A drone's autopilot measures motion, so it must be kept from the shaking of the rotors, which turn at 6,000 rpm in hover. It will ride on a small platform on four soft mounts.

- Autopilot: 44 x 85 mm, 36 g, held on top by double-sided tape.
- Mounts: silicone gel, 8 across, M3 thread, 0.4 N/mm each, on a rectangle of 52 x 80 centred under the autopilot. Button-head M3 screws, 5.7 across, come from above.
- The platform with its load should ring at no more than a third of the rotors' frequency.
- The fuselage leaves about 110 mm of width here.
- Dry bay, 150 a year.

The rotors turn at 100 Hz, so the platform must ring at about 33 Hz or less. Four mounts give 1.6 N/mm. With the autopilot's 36 g and a tray of about 6.5 g, that is √(1600 / 0.0425) / 2π = 31 Hz. The mounts add a little mass of their own, which brings it near 30 Hz. At 100 Hz about a tenth of the shaking gets through.

The tray should be stiff, so that it doesn't ring itself. Plywood 2 mm thick, routed and varnished, does that at next to no weight.

It measures 64 x 96 mm, which puts the edges 6 and 8 mm from the centres of the four 3.4 mm holes. A window of 24 x 56 mm takes out wood where it does least. The autopilot still has a bed 10 mm wide along each side and 14.5 mm at each end for its tape.

The part in CadQuery (millimetres):

```python
"""Autopilot tray."""

import cadquery as cq

PLATE = 2  # plywood and laminate sheet
DAMPERS = (52, 80)

window = cq.Workplane("XY").rect(24, 56).extrude(PLATE).edges("|Z").fillet(8)

result = (
    cq.Workplane("XY")
    .rect(DAMPERS[0] + 12, DAMPERS[1] + 16)
    .extrude(PLATE)
    .edges("|Z")
    .fillet(6)
    .cut(window)
    .faces(">Z")
    .workplane(origin=(0, 0, PLATE))
    .rarray(*DAMPERS, 2, 2)
    .hole(2 * 1.7)
)
```
